Children's toys need a battery cover that opens only with a tool and whose fastener stays with it; this one closes the rear of a quadcopter's battery bay and is opened a few hundred times. With y forward from the craft's centre and heights from the floor, the bay is 28.8 mm wide outside, from height 16 to 28 mm, and its 1.2 mm wall leaves an opening about 26 mm wide from height 17.2 mm up; its rim leans forward 3.5° going down from y −25.2, and the belly above it is 1.2 mm thick. An M2 brass thread faces down at y −21, height 13.4 mm, in a 6.6 mm boss under the bay; a foam block 10.6 mm wide, at heights 21.3 to 25.3 mm, needs its back wall at y −27.6 and pushes with 3 N. The camera begins at y −13.5, nothing may hang lower than 6 mm, and 100,000 are made a year.

The door is a shallow cup in ABS, injection moulded with a 1.2 mm wall, and its rim lies in the same leaning plane as the bay's. A raised middle, 14 mm wide, makes room for the foam, with a 1 mm shelf above it.

Two hooks, 3 mm wide and 11.3 mm off centre, reach 1.1 mm up behind the belly's edge and hold the top. The door drops a little and then pulls back, so one screw is enough.

That screw passes up through a lug under the bay. The lug is a trough with a 2.2 mm hole in a 1.1 mm web and a 4.4 mm pocket, open to the front, where an E-clip goes on the screw's waist and keeps it in the door. The seat is at 9.1 mm, so a 1.6 mm head stays 7.5 mm off the floor. The hole lies across the mould's opening direction and costs one slide.

The part in build123d (millimetres):

```python
"""Battery door. Y is the height above the floor; Z points to the rear and starts at the craft's y -25.2."""

import math
from build123d import *

WALL = 1.0
PIN_DRAFT = 0.6  # on bosses, ribs and bores
PLAY = 0.2  # between moulded pieces that slip together
BELLY_Z = 28
BELLY_WALL = 1.2
FLOOR_Z = BELLY_Z + BELLY_WALL
BAY_W = 28.8
BAY_Z = 16
BAY_CORNER = 3.6
BAY_REAR = -25.2
BAY_LEAN = 3.5
DOOR_Y, DOOR_BLOCK_W, DOOR_BLOCK_Y, DOOR_BLOCK_Z = -27.2, 14, -28.8, 12.2
DOOR_SCREW_Y, DOOR_WALL, DOOR_HOOK_X, DOOR_HOOK_W = -21, 1.2, 11.3, 3
BUFFER_W = (10.6, 15)
BUFFER_T = 4
BUFFER_Z = 21.3
DOOR_SCREW_L = 7
DOOR_THREAD_L = 2.7
DOOR_HOLE_D = 2.2
CLIP_D = 4
INSERT_Z = DOOR_BLOCK_Z + DOOR_WALL
DOOR_SEAT_Z, DOOR_LUG_T = INSERT_Z + DOOR_THREAD_L - DOOR_SCREW_L, 1.1  # the thread backs out into the lug, clear of the insert


def slope(degrees):
    return math.tan(math.radians(degrees))


def rib(at, length, width, tip, root, draft=PIN_DRAFT):
    """A rib or a rectangular core along Z, length (X) by width (Y) at its tip and larger toward its root."""
    grow = 2 * abs(root - tip) * slope(draft)
    return Solid.make_loft([Pos(*at, z) * Wire.make_rect(length + g, width + g) for z, g in ((tip, 0), (root, grow))], ruled=True)


def contour(points, radii=None):
    """A closed outline through points; radii maps the index of a corner to its radius."""
    points, corners = [Vector(*p) for p in points], []
    for k, p in enumerate(points):
        come, go = (p - points[k - 1]).normalized(), (points[(k + 1) % len(points)] - p).normalized()
        cut = (radii or {}).get(k, 0) * slope(come.get_angle(go) / 2)
        corners.append((p - come * cut, come, p + go * cut, cut))
    edges = []
    for (start, way, end, cut), following in zip(corners, corners[1:] + corners[:1]):
        edges += [Edge.make_tangent_arc(start, way, end)] if cut else []
        edges.append(Edge.make_line(end, following[0]))
    return Wire(edges)


def prism(points, plane, length, radii=None):
    """A contour on a plane, extruded by half the length to each side."""
    return Solid.extrude(plane.offset(-length / 2) * Face(contour(points, radii)), plane.z_dir * length)


def door_cup(wall):
    """The door with its raised middle, drawn with Z out of the bay and Y up; with a wall, the room inside it."""
    def cup(half, bottom, corner, face):
        plans = [Pos(0, 0, z) * contour([(-h, t), (-h, b), (h, b), (h, t)], {1: corner, 2: corner}) for z in (-1.5 - wall, face - wall)
                 for h, b, t in [(half - wall - z * slope(1), bottom + wall + z * slope(1), BELLY_Z - 0.15 - wall - z * slope(1))]]
        return Solid.make_loft(plans, ruled=True)

    return cup(BAY_W / 2 - 0.1, BAY_Z, BAY_CORNER + 0.2 - wall, BAY_REAR - DOOR_Y).fuse(cup(DOOR_BLOCK_W / 2, DOOR_BLOCK_Z, 1.4 - wall, BAY_REAR - DOOR_BLOCK_Y) - Solid.make_box(40, 5, 20, Plane((-20, BELLY_Z - 1.5 - wall, -10))))


def door_rim():
    """The plane in which the door meets the bay."""
    return Plane((0, BELLY_Z, 0.05), x_dir=(1, 0, 0), z_dir=(0, -slope(BAY_LEAN), 1))


screw, web_top, pocket = BAY_REAR - DOOR_SCREW_Y, DOOR_SEAT_Z + DOOR_LUG_T, CLIP_D + 2 * PLAY
low, high = BELLY_Z - DOOR_WALL - 0.1, FLOOR_Z - 0.1
hook = [(low, 1), (low, -1.6), (high, -1.6), (high, -0.55), (high - 0.3, -PLAY), (low + 1.05, -PLAY), (low + 1.05, 1)]
with BuildPart() as door:
    add(door_cup(0))
    add(door_cup(DOOR_WALL), mode=Mode.SUBTRACT)
    split(bisect_by=door_rim())
    add(rib((0, BUFFER_Z + BUFFER_T + WALL / 2), BUFFER_W[0], WALL, -1.6, BAY_REAR - DOOR_BLOCK_Y - 0.5, 0.5))  # the buffer is stuck under this shelf
    add([prism(hook, Plane.YZ.offset(side * DOOR_HOOK_X), DOOR_HOOK_W) for side in (-1, 1)])  # hooks behind the belly's edge
    # The lug is a trough, open to the front for the clip; its cheeks bear on the insert's boss
    lug = rib((0, (DOOR_SEAT_Z + INSERT_Z) / 2), pocket + 2 * WALL, INSERT_Z - DOOR_SEAT_Z - 0.08, screw - 2.8, 0, 0.5).split(door_rim(), Keep.BOTTOM)
    add(lug.cut(rib((0, web_top + 3), pocket, 6, screw + pocket / 2 - 0.1, screw - 4, 0.5)))
    with Locations(Plane((0, DOOR_SEAT_Z, screw), z_dir=(0, 1, 0))):
        Cylinder(DOOR_HOLE_D / 2, 3, mode=Mode.SUBTRACT)

result = door.part
```
